A trap's treadle hangs by its edge rung on a mesh wall and must be lifted gently back to its rest position.

Datum: the axis of that rung, a 2.5 mm wire, and the point on it level with a vertical 2.5 mm wall wire. The wall wire's axis is 3.3 mm behind the rung's. It ends at the floor, 29 mm below the rung's axis. A horizontal 2.5 mm wall wire, level with the rung, has its axis 5.5 mm behind the rung's.

- Lift: the treadle's weight makes 115 N·mm about the rung.
- Travel: 5.5° downwards from rest. At rest the treadle slopes up by 0.8°.
- The next rung, also 2.5 mm, is parallel and 28 mm away; push up on it from below.
- The loose hinge lets the edge rung rise and sink by 3 mm under an animal. The spring must not carry that load.
- Room along the edge rung: from 1.25 to 8.5 mm to one side of the wall wire.
- Wet, dirty, -20 to 45 °C.
- 2,000 a year.

A torsion spring round the edge rung needs no mounting of its own. It has about 1.3 turns of 1.4 mm stainless 301 wire on a 3 mm mean radius, open at 4 mm pitch. That makes it 6.6 mm long, within the 7.25 mm available, and leaves 1 mm of play all round the rung.

One leg, 31 mm long, reaches 3 mm past the next rung's axis and lifts it. The other runs 24 mm down the wall and ends in an 8 mm foot lying across the wall wire. The foot slides up and down there as the hinge moves, so the leg never props up the animal. It is turned 10° outward to stay on the wire.

Counting the legs, the rate is about 15 N·mm per degree, so some 8° of wind balances the treadle. The spring is coiled 16° open to cover the play as well. Stress with the treadle down is estimated near 1,300 MPa, close to the limit, and must be tested.

The part in FreeCAD (millimetres):

```python
"""Treadle spring. A torsion spring about z, the edge rung's axis; a step on the treadle winds it tighter.

Drawn as fitted, with the treadle at rest; it is coiled with 16 degrees less wind than this.
The origin is midway along the coil, and the brief's datum point is at z = 5. The next rung lies towards +y;
+x is up, tipped 9.4 degrees away from the wall.
"""

from math import asin, cos, degrees, radians, sin
import FreeCAD as App
import Part
from FreeCAD import Vector

PITCH = 28
WIRE = 2.5  # the rungs
TREADLE_TILT = -0.77
COIL_WIRE = 1.4
COIL_R = 3
COIL_PITCH = 4
COIL_LEG = 31
WALL_LEG, WALL_LEG_L, FOOT_L, FOOT_OUT = 85, 24, 8, 10  # the foot is turned outward, so that it stays on the wire
LEG_OFFSET = COIL_R + (WIRE + COIL_WIRE) / 2
RUNG_LEG = degrees(asin(LEG_OFFSET / PITCH)) + TREADLE_TILT
COIL_WIND = 540 + RUNG_LEG - WALL_LEG
COIL_L = COIL_PITCH * COIL_WIND / 360
FOOT_R, FOOT_Z = COIL_R + FOOT_L * sin(radians(FOOT_OUT)), COIL_L / 2 + FOOT_L * cos(radians(FOOT_OUT))  # its tip

knee, tip = Vector(COIL_R, -WALL_LEG_L, COIL_L / 2), Vector(FOOT_R, -WALL_LEG_L, FOOT_Z)
leg_end = Vector(COIL_R, COIL_LEG, -COIL_L / 2)

coil = Part.makeHelix(COIL_PITCH, COIL_L, COIL_R, 0, True).translated(Vector(0, 0, -COIL_L / 2))
leg = Part.makeLine(leg_end, Vector(COIL_R, 0, -COIL_L / 2))

# The foot is square to the wall leg, so the bend starts and ends COIL_R from the knee
foot_dir = (tip - knee).normalize()
bend_start = knee + Vector(0, COIL_R, 0)
bend_end = knee + foot_dir * COIL_R
bend_centre = bend_start + foot_dir * COIL_R
bend_mid = bend_centre + (knee - bend_centre).normalize() * COIL_R
wall_leg = Part.Wire([
    Part.makeLine(Vector(COIL_R, 0, COIL_L / 2), bend_start),
    Part.Arc(bend_start, bend_mid, bend_end).toShape(),
    Part.makeLine(bend_end, tip),
]).rotated(Vector(0, 0, 0), Vector(0, 0, 1), -COIL_WIND)
path = Part.Wire([leg, *coil.Edges, *wall_leg.Edges])

profile = Part.Wire([Part.makeCircle(COIL_WIRE / 2, leg_end, Vector(0, -1, 0))])
spring = path.makePipeShell([profile], True, True)

result = spring
Part.show(result)
```
